After release, a 40 mm ball rolls down two rails into a pair of throwing wheels. The rail on the motor side exists. Design the piece for the open side: the second rail, and a wall so that the ball can't fall out.

Datum: midpoint between the wheels; x rearward, z up, y toward the open side, ball's path at y 0. The rail's top runs from (x 53, z -2.5) down to about (4, -17.5), with its inner edge at y 15.5. The wheels reach y ±10.

At the rear it fits the ball body's front wall: x 41 to 53.3 up to z 30, and x 43.5 to 53.3 from there to z 54. A 3.4 mm peg at (48.5, 1.5) has its shoulder at y 27. Thread-forming screws of 2.9 arrive from the motor side at (48.5, 36) and (48.5, 48), through a plate whose near face is at y -22, and stand 7.5 mm out of it. Returned balls will hit this piece. 20,000 a year.

The ball weighs 2.7 g, so stiffness against knocks matters more than strength. I use ABS and mould rail, wall and fixing in one piece.

The wall is a cheek 2.5 mm thick with its outer face at y 27. From it the rail reaches in to y 15.5, level with the one opposite, so the ball runs on two edges 31 mm apart. A lip along the cheek's upper edge turns inward to y 21.5 and stiffens it where returned balls strike.

The screws come from the far side, so two bosses 46.5 mm long cross over to the plate. They stand above the ball's path: the ball's top passes at about z 30 there, and the lower boss begins near z 33. The screws bite 7.5 mm into their ends. A 4 mm core from the cheek's side hollows the rest, which avoids sinks. A hole on the peg stops the cheek from turning about the bosses.

CAD program (CadQuery, mm):

```python
"""Ball guide.

Drawn lying flat: x rearward, y up, z toward the open side.
The midpoint between the wheels lies at (-77.5, 212.5, 0).
"""

from math import cos, radians, sqrt, tan
import cadquery as cq

WALL = 2.5
THIN = 2
DRAFT, SLIGHT = 1, 0.6  # degrees, on walls and on ribs and bores
PLAY = 0.2
GAP = 0.3
LEAD_IN = 0.4
BALL_D = 40
PILOT = {2.2: 1.8, 2.9: 2.4, 3.5: 2.9}
BOSS = {2.2: 5.2, 2.9: 6.4, 3.5: 7.4}


def grid(xs, ys):
    return [(x, y) for x in xs for y in ys]


def lean(depth, draft=SLIGHT):
    return abs(depth) * tan(radians(draft))


BODY = (-36.5, 34.5, 199, 284)
REST_AT, CHUTE = (0, 231), 17  # centre of the waiting ball; fall of the rails, 3 degrees at full elevation
RAIL_HALF = 15.5
RAIL_DROP = sqrt((BALL_D / 2) ** 2 - RAIL_HALF**2)
TONGUE_X = (-33.2, -24.4)
TONGUE_Z = 266
MOUTH_Z = 242
HEAD_SCREWS, HEAD_PEG, PEG_D = grid([-29], [248.5, 260.5]), (-29, 214), 3.4
PLATE_Y = 22
CHEEK_Y, CHEEK_RIM_Y = 27, 21.5
CHEEK_BROW, CHEEK_TOE_X, CHEEK_INSTEP_X, CHEEK_SOLE = (-55, 233), -74, -59, [(-70, 188), (-44, 193.3)]


def pull(points, z0, z1, draft):
    """Extrudes an outline from level z0 to level z1; it narrows toward z1 by the draft."""
    base = cq.Wire.makePolygon([cq.Vector(x, y, z0) for x, y in points], close=True)
    end = base.offset2D(-lean(z1 - z0, draft), "intersection")[0].moved(cq.Location((0, 0, z1 - z0)))
    return cq.Workplane(obj=cq.Solid.makeLoft([base, end]))


def boss(places, d, z0, z1, draft=SLIGHT):
    """Round bosses of diameter d at z0, which narrow toward z1."""
    way = cq.Vector(0, 0, 1 if z1 > z0 else -1)
    cone = cq.Solid.makeCone(d / 2, d / 2 - lean(z1 - z0, draft), abs(z1 - z0), cq.Vector(0, 0, z0), way)
    return cq.Workplane("XY").pushPoints(places).eachpoint(lambda loc: cone.moved(loc), True)


def rail_at(x, below=0):
    return x, REST_AT[1] + (x - REST_AT[0]) * tan(radians(CHUTE)) - RAIL_DROP / cos(radians(CHUTE)) - below


def rail(x0, x1, below=0):
    return [rail_at(x0, below + THIN), rail_at(x1, below + THIN), rail_at(x1, below), rail_at(x0, below)]


def tongue():
    """The part of the cheek that lies in the ball body, from its foot round to the mouth."""
    return [(BODY[0], BODY[2] + GAP), (TONGUE_X[1], BODY[2] + GAP), (TONGUE_X[1], TONGUE_Z), (TONGUE_X[0], TONGUE_Z), (TONGUE_X[0], MOUTH_Z), (BODY[0], MOUTH_Z)]


def behind(at):
    return at[0] + THIN, at[1] - 1.3


face = CHEEK_Y - WALL
toe, instep = rail_at(CHEEK_TOE_X, GAP), rail_at(CHEEK_INSTEP_X, GAP)
cheek = [*CHEEK_SOLE, *tongue(), CHEEK_BROW, instep, toe]
rim = [(BODY[0], MOUTH_Z), CHEEK_BROW, instep, behind(instep), behind(CHEEK_BROW), (BODY[0], MOUTH_Z - THIN)]
peg_hole = (
    cq.Workplane("XY", origin=(0, 0, face))
    .pushPoints([HEAD_PEG])
    .circle((PEG_D + PLAY) / 2)
    .extrude(WALL)
)

guide = (
    pull(cheek, CHEEK_Y, face, DRAFT)
    .union(pull(rim, CHEEK_Y, CHEEK_RIM_Y, DRAFT))
    .union(pull(rail(CHEEK_TOE_X, TONGUE_X[1], GAP), CHEEK_Y, RAIL_HALF, DRAFT))
    .union(boss(HEAD_SCREWS, BOSS[2.9], -PLATE_Y, face, -SLIGHT))
    # Cored holes for thread-forming screws, with a lead-in
    .cut(boss(HEAD_SCREWS, PILOT[2.9], -PLATE_Y, 12 - PLATE_Y))
    .cut(boss(HEAD_SCREWS, PILOT[2.9] + 2 * LEAD_IN, -PLATE_Y, LEAD_IN - PLATE_Y, 45))
    .cut(boss(HEAD_SCREWS, 4, CHEEK_Y, 14 - PLATE_Y))
    .cut(peg_hole)
)

result = guide
```
